- Front armour of a powered suit, lifted off by hand to let the wearer in and out. He is 215 mm through the chest.
- Datum: midway between two 6 mm ball-lock pins, on the underside of the shoulder fittings; x sideways, y back, z up.
- Pins: x ±168, tilted 26° forward. Each needs a bought receptacle, 10 mm across and 10 deep, with a flange behind, 16 mm across and 2 mm thick.
- Abdomen plate: four M5 screws from behind, entering at (±30, −151, −178) and (±102, −144, −214).
- Straps: M5 screws at (±179, 20, −350) and (±164, −12, −348).
- It carries a control unit (two M3 screws 34 mm apart), two talk switches (two M3 each, 44 apart) and a side latch each side (two M4 each, 41 apart).
- Room: 457 mm between the shoulder drives.
- Must take knocks; no ballistic rating.
- 3 a year.

The outside is a barrel lying across the chest, 260 mm in radius and crowned, with its flanks cut back to a crease. It is 378 mm wide, which leaves 39 mm to each shoulder drive. I print it in PA12 with a 13 mm wall, thick enough to take knocks and to hold most of the inserts without ribs. Moulding or laying it up would need a large tool for three shells a year.

Neck, armholes and an arch below are cut away so that he can look down, reach across and bend. The lower wings run back to the strap screws.

Under each shoulder pin the shell has a 22 mm boss, bored for the receptacle, with room behind for its flange. So the pin's balls lock on steel, and the nylon is only clamped. The control unit, switches and latches get flat seats on the curved face, with inserts for their screws. Four bosses inside take the abdomen plate, whose screws stay hidden behind it.

CAD program (FreeCAD, mm):

```python
"""Chest shell.

It is drawn in the suit's coordinates (x sideways, y back, z up), where the brief's datum lies at (0, 3.8, 1515.6).
The result is then turned for the printer: its origin lies 64 in front of that datum and 186 below it, and its top leans 49 degrees forward.
"""

import FreeCAD as App
import Part
from FreeCAD import Vector
import math

CAP_SLOPE = 26
X, Y, Z = Vector(1, 0, 0), Vector(0, 1, 0), Vector(0, 0, 1)
SHELL_SCREW, INSERT_LENGTH = 5, 8  # M5 button screws, in heat-set inserts where they enter plastic
BOND = 0.1  # glue line
CHEST_AXIS_Y, CHEST_AXIS_Z, CHEST_R, CHEST_CROWN = 90, 1285, 260, 560  # a barrel about x
CHEST_HALF, FLANK_R, FLANK_Y = 189, 170, -37  # 378 wide, to fit the printer
CHEST_WALL = 13
LATCH_ANGLE, LATCH_Z = 63, 1300
CONTROL_ANGLE, PTT_X, PTT_ANGLE = 41, 66, 23  # degrees up the barrel
PLATE_WALL = 12
RECEPTACLE = 10
RECEPTACLE_DEEP = 10
FRAME_Y = 106  # front face of the back frame
CAP_X = 156
CAP_THICK = 6
CAP_Z = 1530
LATCH_OUTLINE = [(30, 12, 5), (-14, 32, 5), (-34, 16, 5), (-14, -24, 5), (0, -29, 5)]


def frame(origin, z, x):
    """A place: its origin, and where its z and x point."""
    return App.Placement(origin, App.Rotation(x, z.cross(x), z, "ZXY"))


def pos(x, y, z=0):
    return App.Placement(Vector(x, y, z), App.Rotation())


def rot(axis, angle):
    return App.Placement(Vector(0, 0, 0), App.Rotation(axis, angle))


def put(place, shape):
    return shape.transformed(place.toMatrix())


def both(points):
    """A half outline, and its mirror image about u = 0."""
    return [*points, *[(-p[0], *p[1:]) for p in reversed(points) if p[0]]]


def turned(points):
    """An outline with its v turned round, for a place on the right side."""
    return [(p[0], -p[1], *p[2:]) for p in points]


def outline(points):
    """A face through corners (u, v) or (u, v, corner radius)."""
    corners = [Vector(p[0], p[1], 0) for p in points]
    path = []
    for i, p in enumerate(points):
        corner = corners[i]
        if len(p) == 2:
            path.append((corner,))
            continue
        radius = p[2]
        back = (corners[i - 1] - corner).normalize()
        ahead = (corners[(i + 1) % len(corners)] - corner).normalize()
        half = back.getAngle(ahead) / 2
        reach = radius / math.tan(half)
        middle = (back + ahead).normalize() * (radius / math.sin(half) - radius)
        path.append((corner + back * reach, corner + middle, corner + ahead * reach))
    edges = []
    for here, after in zip(path, path[1:] + path[:1]):
        if len(here) == 3:
            edges.append(Part.Arc(*here).toShape())
        edges.append(Part.LineSegment(here[-1], after[0]).toShape())
    return Part.Face(Part.Wire(edges))


def prism(points, axis, low=-400, high=400):
    """An outline drawn out along "x" (it lies in y, z), "y" (in x, z) or "z" (in x, y)."""
    place = {"x": frame(X * low, X, Y), "y": frame(Y * high, -Y, X), "z": frame(Z * low, Z, X)}[axis]
    return put(place, outline(points).extrude(Z * (high - low)))


def peg(place, d, low, high):
    """A cylinder along the z of a place."""
    return put(place, Part.makeCylinder(d / 2, high - low, Vector(0, 0, low)))


class Blank:
    """A plate or strap that is cut flat in x, y and folded across x. bends: (x where it starts, angle, inner radius)."""

    def __init__(self, thick, *path):
        """path: from x = 0, a straight length, then (angle, radius), and so on."""
        self.thick, self.bends, self.length = thick, [], 0
        for step in path:
            if isinstance(step, tuple):
                self.bends.append((self.length, *step))
            self.length += self.allowance(*step) if isinstance(step, tuple) else step

    def k(self, radius):
        return 0.38 if radius <= self.thick else 0.43 if radius <= 3 * self.thick else 0.5

    def allowance(self, angle, radius):
        return math.radians(angle) * (radius + self.k(radius) * self.thick)

    def carried(self, x):
        """How the bends before x move the flat."""
        place = App.Placement()
        for start, angle, radius in (bend for bend in self.bends if bend[0] < x):
            height = self.thick + radius
            allowance = self.allowance(angle, radius)
            share = min((x - start) / allowance, 1)
            place = place * pos(start, 0, height) * rot(Y, -angle * share) * pos(-start - allowance * share, 0, -height)
        return place

    def at(self, x, y):
        """Where a point of the flat's top lies once it is folded."""
        return self.carried(x) * pos(x, y, self.thick)


CAP = Blank(CAP_THICK, 20, (90, 12), 52, (CAP_SLOPE, 12), 62)
CAP_PLACE = frame(Vector(CAP_X, FRAME_Y, CAP_Z - 32), -Y, Z)
CHEST_PIN = CAP_PLACE * CAP.at(CAP.length - 32, -12) * rot(X, 180)
CHEST_BOSSES = [CHEST_PIN, CHEST_PIN * pos(-20, 0)]
FLANK_TILT = 9
WAIST_SLANT = 24
WAIST_DROP = 48


def barrel_radius(x):
    return CHEST_R - CHEST_CROWN + math.sqrt(CHEST_CROWN ** 2 - x ** 2)


def on_chest(x, angle, out=0):
    """A place on the chest's barrel, so many degrees up from straight ahead; z points out, y up."""
    radial = Vector(0, -math.cos(math.radians(angle)), math.sin(math.radians(angle)))
    normal = X * (x / CHEST_CROWN) + radial * math.sqrt(1 - (x / CHEST_CROWN) ** 2)
    point = Vector(x, CHEST_AXIS_Y, CHEST_AXIS_Z) + radial * barrel_radius(x) + normal * out
    return frame(point, normal, X - normal * normal.x)


def other(place):
    """The right side's place for one of the left side; a piece's own y is turned round."""
    flip = lambda v: Vector(-v.x, v.y, v.z)
    return frame(flip(place.Base), flip(place.Rotation.multVec(Z)), flip(place.Rotation.multVec(X)))


def pair(places):
    return [*places, *map(other, places)]


CHEST_ORIGIN = pos(0, -60, 1330) * rot(X, -49)
LATCH = pos(CHEST_HALF - FLANK_R, FLANK_Y, LATCH_Z) * rot(Z, LATCH_ANGLE) * frame(Vector(0, -FLANK_R - 1, 0), -Y, X)
LATCH_HOLES = [(22, 12), (-4, -20)]
CONTROL = on_chest(0, CONTROL_ANGLE, 5)
CONTROL_HOLES = [(-17, -24), (17, -24)]
PTT = on_chest(PTT_X, PTT_ANGLE, 5) * rot(Z, -90)
PTT_HOLES = [(-22, 14), (22, 14)]
ABDOMEN_SCREWS = pair([frame(seat, Y, X) for seat in (Vector(30, -125, 1338), Vector(102, -118, 1302))])
FLANK_STRAP = pos(CHEST_HALF - 10, 24, 1166) * rot(X, -FLANK_TILT) * frame(Vector(0, 0, 0), Y, -Z)
WAIST_STRAP = pos(164, -8, 1168) * rot(Z, WAIST_SLANT) * frame(Vector(0, 0, 0), Y, -X) * rot(Z, -WAIST_DROP)


def barrel(grow):
    edge = CHEST_HALF + 10
    left, top, right = [Vector(x, CHEST_AXIS_Y + barrel_radius(x) + grow, CHEST_AXIS_Z) for x in (-edge, 0, edge)]
    crown = Part.Arc(left, top, right).toShape()
    sides = Part.makePolygon([right, Vector(edge, CHEST_AXIS_Y, CHEST_AXIS_Z), Vector(-edge, CHEST_AXIS_Y, CHEST_AXIS_Z), left])
    profile = Part.Face(Part.Wire([crown, *sides.Edges]))
    return profile.revolve(Vector(0, CHEST_AXIS_Y, CHEST_AXIS_Z), X, 360)


def chest_body(wall):
    """The barrel, with its flanks cut back to a crease."""
    flanks = both([(CHEST_HALF - wall, FLANK_Y - FLANK_R + wall, FLANK_R - wall), (CHEST_HALF - wall, 62 + wall)])
    return barrel(-wall).common(prism(flanks, "z", 1000, 1600))


def insert_holes(places, d=SHELL_SCREW, length=INSERT_LENGTH):
    return [peg(place, d + 1, -length - 2, 1) for place in places]


def seats(place, points, low):
    """A flat seat on the left side, and its mirror image on the right."""
    return [put(place, prism(points, "z", low, 0)), put(other(place), prism(turned(points), "z", low, 0))]


def unit_seats(low):
    """The flat seats of the control unit and the two switches."""
    control = prism(both([(44, -12, 6), (44, 12, 6)]), "z", low, 0)
    foot = prism(both([(25, -31, 4), (25, 0)]), "z", low, 0)
    switch = both([(28, -9, 4), (28, 19, 4)])
    return [put(CONTROL, control), put(CONTROL, foot), *seats(PTT, switch, low)]


def slot(length, radius, low, high):
    """A round-ended block from the origin towards -x."""
    a, b = Vector(-length, -radius, low), Vector(0, -radius, low)
    c, d = Vector(0, radius, low), Vector(-length, radius, low)
    edges = [
        Part.LineSegment(a, b).toShape(),
        Part.Arc(b, Vector(radius, 0, low), c).toShape(),
        Part.LineSegment(c, d).toShape(),
        Part.Arc(d, Vector(-length - radius, 0, low), a).toShape(),
    ]
    return Part.Face(Part.Wire(edges)).extrude(Z * (high - low))


unit_holes = [*[CONTROL * pos(*p) for p in CONTROL_HOLES], *pair([PTT * pos(*p) for p in PTT_HOLES])]

part = chest_body(0)
for way in (1, -1):  # the armhole's top edge stands square
    part = part.cut(prism([(way * x, y) for x, y in ((190, -36), (172, -13), (172, 8), (190, 28))], "z", 1462, 1540))
part = part.fuse([peg(place, 22, -28, 0) for place in pair(CHEST_BOSSES)]).removeSplitter()  # bosses under the shoulder fittings
part = part.cut(chest_body(CHEST_WALL))
# neck, armholes, lower wings and arch
part = part.cut(prism(both([(0, -76, 220), (122, -34, 45), (122, 100)]), "z", 1440, 1600))
part = part.cut(prism([(100, 1497), (0, 1500, 45), (-76, 1438, 90), (-78, 1335, 140), (22, 1225, 30), (14, 990), (100, 990)], "x"))
part = part.cut(prism([(-200, 1320), (-153, 1277), (-8, 1128, 14), (40, 1160), (40, 990), (-200, 990)], "x"))
part = part.cut(prism(both([(0, 1337, 315), (138, 1276), (138, 1200)]), "y", -200, -100))
part = part.fuse([*unit_seats(-12), *seats(LATCH, LATCH_OUTLINE, -9)]).removeSplitter()
part = part.fuse([peg(place, 16, -34, -PLATE_WALL - 10) for place in ABDOMEN_SCREWS]).removeSplitter()
part = part.fuse([peg(place, 16, -14, 0) for place in pair([FLANK_STRAP])]).removeSplitter()
lug = slot(12, 8, -12, 0)
part = part.fuse([put(place, lug) for place in pair([WAIST_STRAP * rot(Z, WAIST_DROP)])]).removeSplitter()
for place in pair([CHEST_PIN]):
    part = part.cut([peg(place, RECEPTACLE + BOND, -RECEPTACLE_DEEP, 0), peg(place, 17, -40, -RECEPTACLE_DEEP)])
part = part.cut(insert_holes([*pair([FLANK_STRAP, WAIST_STRAP]), *[place * pos(0, 0, -PLATE_WALL - 10) for place in ABDOMEN_SCREWS]]))
part = part.cut(insert_holes(pair([LATCH * pos(*p) for p in LATCH_HOLES]), 4, 6))
part = part.cut(insert_holes(unit_holes, 3, 4))

result = put(CHEST_ORIGIN.inverse(), part)
Part.show(result)
```
